One piece is to carry all sensors of a rover's camera head and tilt with them. Datum: tilt axis at the servo's middle, head level; heights go up, depths forward.

- Servo: on the right a 22 mm horn, face 21 mm out, four M2 threads on a 16 mm circle. On the left its back is 19 mm out, with a fixed pivot, 8 mm thick and 5.4 long. The case reaches 11.5 up and 12.4 to front and rear, or 16 below the axis. Stall: 1.5 N m. Tilt: 45° down to 90° up.
- Camera: screws at 21 x 12.5, centre 51.5 up, back 22 forward, with a 2.5 mm socket behind it.
- Rangefinder: two screws 36 apart, 75 up, seat 27 forward.
- Laser: 6 x 18, 88 up, front end 40 forward.
- A 16 mm ribbon and three thin leads leave astern, 45° upward, over a bar 38 x 8 with screws 32 apart and 4 mm of soft foam toward the leads.

30 a year.

The sensors must keep their aim to each other, so fork, cable box and sensor mast are one PETG print. It lies on its back: the cheeks then run along the layers, and the sensor seats face up.

The 3 mm cheeks straddle the servo. Its corner swings at √(11.5² + 12.4²) = 16.9 mm, so the fork's throat is 18 mm deep. At stall each horn screw takes 1,500 / (4 × 8) = 47 N; holes drilled to 2.1 mm share it, at 13 MPa on 1.8 mm of plastic. The left cheek has a boss that fills the gap to the servo's back but for 0.4 mm, and a bore of 8.4 for the pivot.

The camera stands on 4 mm bosses that clear its rear socket. The rangefinder sits on a 7 mm thick brow, and the laser in a 6.3 mm bore inside a hood.

In the cable box the leads run through a tunnel 26 mm wide. The box's rear is cut at 45°, so the bar presses them upward against a rounded saddle.

The part in FreeCAD (millimetres):

```python
"""Head shell. The tilt axis is x; drawn level. The front is -y, the left +x."""

import math
import FreeCAD as App
import Part
from FreeCAD import Vector

SIDES = (-1, 1)
WALL = 2.4
PILOT_D, PILOT_DEPTH = 1.8, 6.5  # for 2.2 mm thread-forming screws
SEAT_PLAY = 0.15  # between the cradle and the horn's rim
LEAD_IN = 0.5  # at the mouth of the idler's bore
HORN_D = 22
HORN_FACE = 21
HORN_PCD = 16
HORN_HOLES = [(HORN_PCD / 2, 0), (0, HORN_PCD / 2), (-HORN_PCD / 2, 0), (0, -HORN_PCD / 2)]
SERVO_BOSS_D = 14
CHEEK_T, CHEEK_EYE = 3, 8
HORN_SINK_D, HORN_GRIP = 4.4, 1.8  # the horn screws' heads are sunk, and clamp so much
HORN_HOLE = 2.1  # drilled in a jig, so that the screws' shanks key the link to its horn
CRADLE_H, CRADLE_W, CRADLE_EASE = 1.2, 1.8, 0.3  # a ridge that stops and centres the horn's rim
MOUTH_L, MOUTH_DEPTH = 1.4, 0.8  # lead-in on a cheek's leading edge
THRUST_H = 1.6  # the boss on the left cheek, round the idler, which is the fixed pivot
FORK_OUT = HORN_FACE + CHEEK_T
IDLER_D = 8
IDLER_PLAY = 0.4
CLAMP_SCREW_SPAN = 32
CLAMP_WAY, CLAMP_GAP = 26, 3  # the leads' way over the clamp
CLAMP_PILOT_DEPTH = 5.4
HEAD_HUB_R, HEAD_THROAT = 13.5, 18
YOKE_FRONT, YOKE_CHIN, YOKE_BACK, YOKE_TOP = -18, -13, 10, 19
BOX_W, BOX_BOTTOM, BOX_TOP, BOX_BACK = 37, 26, 49, 22
HEAD_CHAMFER = 2
TUNNEL_Z, RIBBON_SLOT, LEAD_HATCH = (29, 44), (18, 5), (14, 18)
HEAD_CLAMP_RISE, HEAD_CLAMP_AT = 45, 12.5  # the leads leave the tunnel upward; their clamp lies so far up the box's bevel
SADDLE_REACH, SADDLE_NOSE_R = 6.5, 1.5  # ahead of that clamp's middle
MAST_BACK, BROW_BACK, BROW_FRONT, BROW_W, BROW_Z, BROW_SHOULDER = -13, -20, -27, 41, 65, 83
BROW_FOOT, MAST_TOP = 63, 70
CROWN_W, CROWN_Z = 18, 93
LASER_L = 18
LASER_Z = 88
LASER_FRONT = -40
HOOD_W, HOOD_FRONT, HOOD_BOTTOM, HOOD_CHAMFER = 10, -39, 83.2, 1.2
TEMPLE_L, TEMPLE_DROP = 6, 4  # the facets between brow and hood
LASER_SEAT_D, LASER_LEAD_D = 6.3, 4
RANGER_Z = 75
RANGER_SCREW_SPAN = 36
RANGER_LEAD_D = 10
CAMERA_Z = 51.5
CAMERA_BOSS_H = 4
CAMERA_BOSS_D = 5
CAMERA_HOLES = [(sx * 10.5, sz * 6.25) for sx in SIDES for sz in SIDES]  # camera pattern 21 x 12.5
CAMERA_Y = YOKE_FRONT - CAMERA_BOSS_H


def block(x, y, z):
    """A box by its limits."""
    return Part.makeBox(x[1] - x[0], y[1] - y[0], z[1] - z[0], Vector(x[0], y[0], z[0]))


def discs(plane, centres, d, height):
    """Cylinders of one diameter that stand on a plane."""
    return [Part.makeCylinder(d / 2, height, Vector(u, v, 0)).transformed(plane.toMatrix()) for u, v in centres]


def outline(plane, corners):
    """A closed polygon on a plane."""
    points = [plane.multVec(Vector(u, v, 0)) for u, v in corners]
    return Part.makePolygon(points + points[:1])


def prism(plane, corners, height):
    """A polygon on a plane, extruded along the plane's normal."""
    return Part.Face(outline(plane, corners)).extrude(plane.Rotation.multVec(Vector(0, 0, height)))


def even(*corners):
    """The corners of an outline that is symmetric about the plane's upright axis, from its right half."""
    return list(corners) + [(-u, v) for u, v in reversed(corners)]


def tangent(point, radius, way):
    """Where a line from the point touches a circle about the origin, on the right (1) or the left (-1)."""
    turn = math.atan2(point[1], point[0]) + way * math.acos(radius / math.hypot(*point))
    return radius * math.cos(turn), radius * math.sin(turn)


def shifted(points, by):
    return [(u + by[0], v + by[1]) for u, v in points]


def level(z):
    """Plane in x and y; it extrudes upward."""
    return App.Placement(Vector(0, 0, z), App.Rotation())


def flank(x):
    """Plane in y and z; it extrudes toward +x."""
    return App.Placement(Vector(x, 0, 0), App.Rotation(Vector(1, 1, 1), 120))


def front(y):
    """Plane in x and z; it extrudes toward -y."""
    return App.Placement(Vector(0, y, 0), App.Rotation(Vector(1, 0, 0), 90))


def raised(plane, by):
    """The plane, moved along its normal."""
    return plane * App.Placement(Vector(0, 0, by), App.Rotation())


CLAMP_HOLES = [(s * CLAMP_SCREW_SPAN / 2, 0) for s in SIDES]
HEAD_SEAT = (App.Placement(Vector(0, YOKE_BACK, BOX_BOTTOM), App.Rotation(Vector(1, 0, 0), HEAD_CLAMP_RISE))
             * App.Placement(Vector(0, HEAD_CLAMP_AT, 0), App.Rotation()))
FORK_HORN = App.Placement(Vector(-FORK_OUT, 0, 0), App.Rotation(Vector(0, 1, 0), -90))


def radial(face, angle):
    """Plane through a cheek's axis: outward from the axis at that angle, and along the face's normal."""
    turn = App.Rotation(Vector(0, 0, 1), angle) * App.Rotation(Vector(1, 0, 0), 90)
    return face * App.Placement(Vector(0, 0, 0), turn)


def horn_seat(body, outer_face, cradle, thickness=CHEEK_T):
    """Four sunk screw holes round an eye, in a plate that lies on a horn; that plane's normal points outward. Between two angles a cradle takes the horn's rim."""
    rim, tip = HORN_D / 2 + SEAT_PLAY, -thickness - CRADLE_H
    ridge = Part.Face(outline(radial(outer_face, cradle[0]), [
        (rim, -thickness), (rim, tip + CRADLE_EASE), (rim + CRADLE_EASE, tip),
        (rim + CRADLE_W - 2 * CRADLE_EASE, tip), (rim + CRADLE_W, -thickness)]))
    axis = outer_face.Rotation.multVec(Vector(0, 0, 1))
    body = body.fuse(ridge.revolve(outer_face.Base, axis, cradle[1] - cradle[0]))
    inner_face = raised(outer_face, -thickness)
    body = body.cut(discs(inner_face, [(0, 0)], CHEEK_EYE, thickness))
    body = body.cut(discs(inner_face, HORN_HOLES, HORN_HOLE, thickness))
    return body.cut(discs(raised(inner_face, HORN_GRIP), HORN_HOLES, HORN_SINK_D, thickness - HORN_GRIP))


def idler_seat(body, outer_face, boss=0):
    """The bore in a cheek, with a lead-in on the face that the bush enters; that plane's normal points outward. A boss with sloping flanks fills the gap to the servo's back."""
    bore = (IDLER_D + IDLER_PLAY) / 2
    depth = CHEEK_T + boss
    if boss:
        cone = Part.makeCone(SERVO_BOSS_D / 2, SERVO_BOSS_D / 2 + boss, boss, Vector(0, 0, -depth))
        body = body.fuse(cone.transformed(outer_face.toMatrix()))
    body = body.cut(discs(raised(outer_face, -depth), [(0, 0)], 2 * bore, depth))
    sink = Part.makeCone(bore, bore + LEAD_IN, LEAD_IN, Vector(0, 0, -LEAD_IN))
    return body.cut(sink.transformed(outer_face.toMatrix()))


def cheek_mouth(body, outer_face, angle, radius):
    """A lead-in inside the edge of a cheek that goes over the servo first."""
    wedge = [(radius - MOUTH_L, -CHEEK_T), (radius + MOUTH_L, -CHEEK_T), (radius + MOUTH_L, 2 * MOUTH_DEPTH - CHEEK_T)]
    return body.cut(prism(raised(radial(outer_face, angle), -radius), wedge, 2 * radius))


fore, aft = (YOKE_CHIN, YOKE_TOP), (YOKE_BACK, YOKE_TOP)
slope, tip = math.tan(math.radians(HEAD_CLAMP_RISE)), HEAD_SEAT.multVec(Vector(0, -SADDLE_REACH, CLAMP_GAP))

# cheeks
points = [Vector(-FORK_OUT, u, v) for u, v in (
    tangent(fore, HEAD_HUB_R, 1), fore, (YOKE_FRONT, BOX_BOTTOM), (aft[0], BOX_BOTTOM), aft, tangent(aft, HEAD_HUB_R, -1))]
hub = Part.Arc(points[-1], Vector(-FORK_OUT, 0, -HEAD_HUB_R), points[0]).toShape()
cheeks = Part.Face(Part.Wire(Part.makePolygon(points).Edges + [hub])).extrude(Vector(2 * FORK_OUT, 0, 0))
fork = even((HORN_FACE, HEAD_THROAT), (HORN_FACE, -HEAD_HUB_R - 1), (FORK_OUT, -HEAD_HUB_R - 1), (FORK_OUT, YOKE_TOP), (BOX_W / 2, BOX_BOTTOM))
head = cheeks.common(prism(front(BOX_BACK), fork, 2 * BOX_BACK))

# cable box and mast
box = prism(flank(-BOX_W / 2), [
    (YOKE_FRONT, BOX_BOTTOM), (BOX_BACK, BOX_BOTTOM), (BOX_BACK, BOX_TOP - HEAD_CHAMFER), (BOX_BACK - HEAD_CHAMFER, BOX_TOP), (MAST_BACK, BOX_TOP),
    (MAST_BACK, BROW_FOOT), (BROW_BACK, MAST_TOP), (BROW_BACK, BROW_FOOT), (YOKE_FRONT, BROW_FOOT)], BOX_W)
head = head.fuse(box).removeSplitter()

# bevels along the box's top
bevel = [(HEAD_CHAMFER, 0), (0, HEAD_CHAMFER), (-HEAD_CHAMFER, 0), (0, -HEAD_CHAMFER)]
head = head.cut([prism(front(BOX_BACK), shifted(bevel, (s * BOX_W / 2, BOX_TOP)), BOX_BACK - MAST_BACK) for s in SIDES])

# brow
brow = even((BOX_W / 2, BROW_FOOT), (BROW_W / 2, BROW_Z), (BROW_W / 2, BROW_SHOULDER), (CROWN_W / 2, CROWN_Z))
head = head.fuse(prism(front(BROW_BACK), brow, BROW_BACK - BROW_FRONT)).removeSplitter()

# facets from the brow to the hood, trimmed level with the hood's underside
temple_back = even((BROW_W / 2 - HOOD_CHAMFER, HOOD_BOTTOM - 1), (BROW_W / 2 - HOOD_CHAMFER, HOOD_BOTTOM), (CROWN_W / 2, CROWN_Z - HOOD_CHAMFER))
temple_front = even((CROWN_W / 2, HOOD_BOTTOM - 1), (CROWN_W / 2, HOOD_BOTTOM), (HOOD_W / 2 - HOOD_CHAMFER, CROWN_Z - TEMPLE_DROP))
temples = Part.makeLoft([outline(front(BROW_FRONT), temple_back), outline(front(BROW_FRONT - TEMPLE_L), temple_front)], True, True)
temples = temples.cut(block((-BROW_W / 2, BROW_W / 2), (LASER_FRONT, BROW_BACK), (HOOD_BOTTOM - 2, HOOD_BOTTOM)))
head = head.fuse(temples)

# the laser's hood
hood = even((HOOD_W / 2, HOOD_FRONT), (HOOD_W / 2, BROW_FRONT - (CROWN_W - HOOD_W) / 2), (CROWN_W / 2, BROW_FRONT))
head = head.fuse(prism(level(HOOD_BOTTOM), hood, CROWN_Z - HOOD_BOTTOM)).removeSplitter()
head = head.makeChamfer(HOOD_CHAMFER, [
    e for e in head.Edges
    if abs(abs(e.CenterOfMass.x) - HOOD_W / 2) < 0.01 and abs(e.CenterOfMass.z - CROWN_Z) < 0.01])

# camera bosses and screw pilots
camera_holes = shifted(CAMERA_HOLES, (0, CAMERA_Z))
head = head.fuse(discs(front(YOKE_FRONT), camera_holes, CAMERA_BOSS_D, CAMERA_BOSS_H))
head = head.cut(discs(front(CAMERA_Y + PILOT_DEPTH), camera_holes, PILOT_D, PILOT_DEPTH))
ranger_holes = [(s * RANGER_SCREW_SPAN / 2, RANGER_Z) for s in SIDES]
head = head.cut(discs(front(BROW_BACK), ranger_holes, PILOT_D, BROW_BACK - BROW_FRONT))
head = head.cut(discs(front(LASER_FRONT + LASER_L), [(0, LASER_Z)], LASER_SEAT_D, LASER_L))

# ways for the leads
head = head.cut(discs(front(BROW_BACK), [(0, LASER_Z)], LASER_LEAD_D, BROW_BACK - BROW_FRONT)
                + discs(front(BROW_BACK), [(0, RANGER_Z)], RANGER_LEAD_D, BROW_BACK - BROW_FRONT))
head = head.cut(block((-CLAMP_WAY / 2, CLAMP_WAY / 2), (YOKE_FRONT + WALL, BOX_BACK), TUNNEL_Z))
head = head.cut(block((-RIBBON_SLOT[0] / 2, RIBBON_SLOT[0] / 2), (YOKE_FRONT, YOKE_FRONT + WALL), (TUNNEL_Z[0], TUNNEL_Z[0] + RIBBON_SLOT[1])))
hatch = block((-LEAD_HATCH[0] / 2, LEAD_HATCH[0] / 2), (-LEAD_HATCH[1] / 2, LEAD_HATCH[1] / 2), (TUNNEL_Z[1], BOX_TOP))
head = head.cut(hatch.makeFillet(2, [e for e in hatch.Edges if e.BoundBox.ZLength > 1]))

# saddle, against which the clamp presses the leads
saddle = prism(flank(-CLAMP_WAY / 2), [
    (tip.y, tip.z), (BOX_BACK, tip.z + (BOX_BACK - tip.y) * slope), (BOX_BACK, TUNNEL_Z[1]), (YOKE_BACK, TUNNEL_Z[1])], CLAMP_WAY)
saddle = saddle.makeFillet(SADDLE_NOSE_R, [e for e in saddle.Edges if e.CenterOfMass.isEqual(tip, 0.01)])
head = head.fuse(saddle).removeSplitter()

# the clamp's seat
seat = [(YOKE_BACK, BOX_BOTTOM), (BOX_BACK, BOX_BOTTOM), (BOX_BACK, BOX_BOTTOM + (BOX_BACK - YOKE_BACK) * slope)]
head = head.cut(prism(flank(-BOX_W / 2), seat, BOX_W))
# the floor ends before it
head = head.cut(block((-CLAMP_WAY / 2, CLAMP_WAY / 2), (YOKE_BACK, BOX_BACK), (BOX_BOTTOM, TUNNEL_Z[0])))
head = head.cut(discs(HEAD_SEAT, CLAMP_HOLES, PILOT_D, CLAMP_PILOT_DEPTH))

head = horn_seat(head, FORK_HORN, (-70, 70))
head = idler_seat(head, flank(FORK_OUT), THRUST_H)
head = cheek_mouth(head, FORK_HORN, 180, HEAD_HUB_R)
head = cheek_mouth(head, flank(FORK_OUT), -90, HEAD_HUB_R)

result = head.removeSplitter()
Part.show(result)
```
